First gear of a robot's drive, fixed on a small brushed motor that runs at 12,000 rpm. Distances are from the motor's front face.

- Motor shaft: 2 mm, ending at 9 mm, with a knurl 2.2 mm across from 3.5 to 8.5 mm. A nose on the motor reaches 1.6 mm.
- Mating gear: acetal crown gear with 29 face teeth, its axis 13.45 mm ahead and square to the shaft. Its teeth lie 5.15 to 6.35 mm from the face. Their tips are 1.95 mm from the shaft's axis and their roots 3.1 mm.
- Step required: 29 to 9, module 0.5, 20°.
- Torque: 0.003 N·m with the wheel jammed. It must not slip or split.
- Runs in grease.

The kits take 3,000 a year.

Nine teeth at module 0.5 leave very little material round a 2 mm shaft. A profile shift of +0.5 helps twice: it avoids the undercut that nine plain teeth would have, and it lifts the root circle to 3.35 mm. That leaves 0.57 mm of wall outside the knurl.

PA6 is tough enough to let the knurl bite without splitting, and it runs well against acetal. I mould it with a 1.98 mm bore, a press fit on the shaft.

The crown's teeth are only 1.2 mm wide, but the pinion's are 4.2 mm long. The extra length is for grip. Behind them a plain hub, 4.2 mm across and 2 mm long, puts a thicker ring round the end of the knurl. In all, the pinion covers the whole knurl and stops 0.9 mm short of the motor's nose. A 0.3 mm chamfer at the hub end leads the shaft in.

The part in build123d (millimetres):

```python
"""Motor pinion. z = 0 is the motor's front face and the shaft points to -z, so the brief's distances are negative here."""

import math
from build123d import *

ON = (Align.CENTER, Align.CENTER, Align.MIN)
MODULE = 0.5
PRESSURE_ANGLE = math.radians(20)
BACKLASH = 0.07
PINION_ADDENDUM, WHEEL_ADDENDUM, TOOTH_DEPTH = {9: 0.85, 12: 0.95, 17: 0.95}, 1.3, 2.5  # in modules
PINION, PINION_HUB, PINION_BORE = (9, 0.5, -8.7, -4.5), (4.2, 2), 1.98


def polar(r, angle):
    return r * math.cos(angle), r * math.sin(angle)


def half_tooth(teeth, shift, r):
    """Half the angle that an involute tooth spans at radius r."""
    pitch_r = MODULE * teeth / 2
    pressure = math.acos(min(pitch_r * math.cos(PRESSURE_ANGLE) / r, 1))
    thickness = MODULE * (math.pi / 2 + 2 * shift * math.tan(PRESSURE_ANGLE)) - BACKLASH / 2
    return thickness / (2 * pitch_r) + math.tan(PRESSURE_ANGLE) - PRESSURE_ANGLE - math.tan(pressure) + pressure


def spur_rim(teeth, shift, low, high):
    """A toothed rim from low to high, with a tooth on +x."""
    pitch_r = MODULE * teeth / 2
    tip_r = pitch_r + MODULE * (shift + PINION_ADDENDUM.get(teeth, WHEEL_ADDENDUM))
    root_r = tip_r - MODULE * TOOTH_DEPTH
    foot_r = max(root_r, pitch_r * math.cos(PRESSURE_ANGLE))
    flank = [(r, half_tooth(teeth, shift, r)) for r in (foot_r, (foot_r + tip_r) / 2, tip_r)]
    edges, step, foot = [], 2 * math.pi / teeth, flank[0][1]
    for k in range(teeth):
        rising, falling = ([polar(r, k * step + way * half) for r, half in flank] for way in (-1, 1))
        edges += [Edge.make_three_point_arc(*rising), Edge.make_three_point_arc(rising[2], polar(tip_r, k * step), falling[2]), Edge.make_three_point_arc(*falling[::-1])]
        gap = [polar(root_r, k * step + a) for a in (foot, step / 2, step - foot)]
        edges.append(Edge.make_three_point_arc(*gap))
        if foot_r > root_r:
            edges += [Edge.make_line(falling[0], gap[0]), Edge.make_line(gap[2], polar(foot_r, (k + 1) * step - foot))]
    return Solid.extrude(Face(Wire(edges)).moved(Location((0, 0, low))), (0, 0, high - low))


with BuildPart() as pinion:
    add(spur_rim(*PINION))
    with Locations((0, 0, PINION[3])):
        Cylinder(PINION_HUB[0] / 2, PINION_HUB[1], align=ON)
    Hole(PINION_BORE / 2)
    chamfer(pinion.faces().sort_by(Axis.Z)[-1].inner_wires()[0].edges(), 0.3)

result = pinion.part
```
